The guide robot's left ear holds a loudspeaker, a lamp and an antenna on the side of the head. Datum: ear centre on the head's flat, x outward, y rearward, z up.

- Head: radius 262 mm, with a flat 250 mm from its axis that leans back 1 degree above and below a seam at z = -4. The ear must hide the flat's edge. Three M4 screws come from inside on radius 48, at 90, 210 and 330 degrees from y, 8 mm proud. The lamp's lead emerges at y = -44, the loudspeaker's at the centre.
- Loudspeaker: flange 78, basket 56, depth 32; four 2.9 mm screws on radius 35, at 45 degrees.
- Pierced dome in front: foot 104 across; three 2.9 mm screws from behind on radius 45, at 30, 150 and 270 degrees.
- Lamp, facing forward: stem 8 x 16, collar 11.
- Antenna, upright: foot 15, stem 8 x 15.

A child may pull down with 100 N at the dome, 51 mm out. In plain sight, indoors, 20 a year.

Five neighbours meet in one round body, with bores in three directions. Printing makes that in one piece without a tool, so I print it in PETG, outer face down, and paint it.

The body is turned about x, 175 mm across at the seat, and runs back past the flat. I cut its back with the head's shape, plus 0.5 mm beyond the flat, so the rim laps round the curve and hides the flat's edge. The face stands 33 mm out because the loudspeaker is 32 mm deep.

A 104.8 mm recess takes the dome's foot. Inside it a 92 mm seat rises 5 mm, so the loudspeaker sits right behind the dome, over a 58 mm bore. The dome's screws sink in 6.2 mm wells from the back. A 9 mm lead hole meets the 8.3 mm lamp bore inside the body. The antenna has a 15.6 mm socket with an 8.3 mm hole below.

The pull of 100 N at 51 mm puts under 50 N on each M4 insert.

The model, in FreeCAD:

```python
"""Left ear."""

import math
import FreeCAD as App
import Part
from FreeCAD import Vector

SEAM = 0.09
DRAFT = 1  # in hollow tools
LEAN = math.tan(math.radians(DRAFT))
HEAD_R = 262
HEAD_UP, HEAD_DOWN = ((195, 20), (102, 50), (435, 20)), ((118, 50), (200, 20), (50, 20))
EAR_X = 250
EAR_DZ = 4
EAR_SCREW_R = 48
EAR_FACE = 33
DOME_R = 52
EAR_LAMP_X, EAR_LAMP_SEAT, EAR_WIRE_Y, ANTENNA_X, ANTENNA_SEAT, SPEAKER_SCREW_R = 17, 80, -44, 6, 80, 35
X, Y, Z = Vector(1, 0, 0), Vector(0, 1, 0), Vector(0, 0, 1)


def polar(r, degrees):
    return r * math.cos(math.radians(degrees)), r * math.sin(math.radians(degrees))


def circle_of(r, count, first=0):
    return [polar(r, first + 360 * k / count) for k in range(count)]


def rod(at, way, d, length):
    return Part.makeCylinder(d / 2, length, Vector(*at), way)


def head_arcs(arcs, way, inset=0):
    """Start, middle and end of each arc of the head's profile."""
    r, z, turned, out = HEAD_R - inset, 0, 0, []
    for radius, sweep in arcs:
        spots = [polar(radius - inset, way * (turned + sweep * k / 2)) for k in range(3)]
        out.append([Vector(r + u - spots[0][0], 0, z + v - spots[0][1]) for u, v in spots])
        r, z, turned = out[-1][-1].x, out[-1][-1].z, turned + sweep
    return out


def between_ears(inset=0):  # the seats under the ears are drafted away from the seam
    half, height = EAR_X - inset, 500
    end = half - height * LEAN
    points = [(half, 0), (end, height), (-end, height), (-half, 0), (-end, -height), (end, -height), (half, 0)]
    profile = Part.makePolygon([Vector(x, -600, z) for x, z in points])
    return Part.Face(profile).extrude(Y * 1200)


def head_form(inset=0):
    up, down = head_arcs(HEAD_UP, 1, inset), head_arcs(HEAD_DOWN, -1, inset)
    top, bottom = up[-1][-1], down[-1][-1]
    middle = Part.makePolygon([top, Vector(0, 0, top.z), Vector(0, 0, bottom.z), bottom])
    edges = [Part.Arc(*arc).toShape() for arc in up]
    edges += middle.Edges
    edges += [Part.Arc(*arc).toShape() for arc in reversed(down)]
    form = Part.Face(Part.Wire(edges)).revolve(Vector(0, 0, 0), Z, 360)
    return form.rotated(Vector(0, 0, 0), Z, 30)


DOME_SCREWS, DOME_SCREW_SEAT = circle_of(45, 3, 30), EAR_FACE - 8  # from behind


def make_left_ear():
    head = head_form(-0.5).common(between_ears(-SEAM))

    sides = Part.makePolygon([
        Vector(EAR_FACE, DOME_R + 3, 0),
        Vector(EAR_FACE, 0, 0),
        Vector(-40, 0, 0),
        Vector(-40, 91, 0),
        Vector(6, 87, 0),
    ])
    arcs = [
        Part.Arc(Vector(6, 87, 0), Vector(15, 83.5, 0), Vector(22, 77, 0)).toShape(),
        Part.Arc(Vector(22, 77, 0), Vector(28.5, 66.5, 0), Vector(EAR_FACE, DOME_R + 3, 0)).toShape(),
    ]
    part = Part.Face(Part.Wire(sides.Edges + arcs)).revolve(Vector(0, 0, 0), X, 360)
    part = part.cut(head.translated(Vector(-EAR_X, 0, -EAR_DZ)))

    cone = [f for f in part.Faces if isinstance(f.Surface, Part.Cone)]
    rim = [e for f in cone for e in f.Edges if e.CenterOfMass.x < 0 and e.Length > 40]
    part = part.makeChamfer(1.5, rim)

    groove = rod((EAR_FACE - 5, 0, 0), X, 2 * DOME_R + 0.8, 10)
    groove = groove.cut(rod((EAR_FACE - 5, 0, 0), X, 2 * DOME_R - 12, 10))  # seats the loudspeaker right behind the dome
    cuts = [groove]
    for y, z in DOME_SCREWS:
        cuts.append(rod((EAR_FACE - 5, y, z), X, 8.8, 10))
        cuts.append(rod((-2, y, z), X, 6.2, DOME_SCREW_SEAT + 2))
        cuts.append(rod((0, y, z), X, 3.3, EAR_FACE))
    cuts.append(rod((-1, 0, 0), X, 58, EAR_FACE + 2))
    cuts.append(rod((-1, EAR_WIRE_Y, 0), X, 9, EAR_LAMP_X + 6))
    cuts.append(rod((EAR_LAMP_X, 0, 0), -Y, 8.3, 100))
    cuts.append(rod((EAR_LAMP_X, -EAR_LAMP_SEAT, 0), -Y, 12, 20))
    cuts.append(rod((ANTENNA_X, 0, ANTENNA_SEAT), Z, 15.6, 20))
    cuts.append(rod((ANTENNA_X, 0, ANTENNA_SEAT + 1), -Z, 8.3, 18))
    for y, z in circle_of(EAR_SCREW_R, 3, 90):
        cuts.append(rod((-2, y, z), X, 5, 12))
    for y, z in circle_of(SPEAKER_SCREW_R, 4, 45):
        cuts.append(rod((EAR_FACE, y, z), -X, 2.3, 10.5))
    for tool in cuts:
        part = part.cut(tool)
    return part.removeSplitter()


result = make_left_ear()
Part.show(result)
```
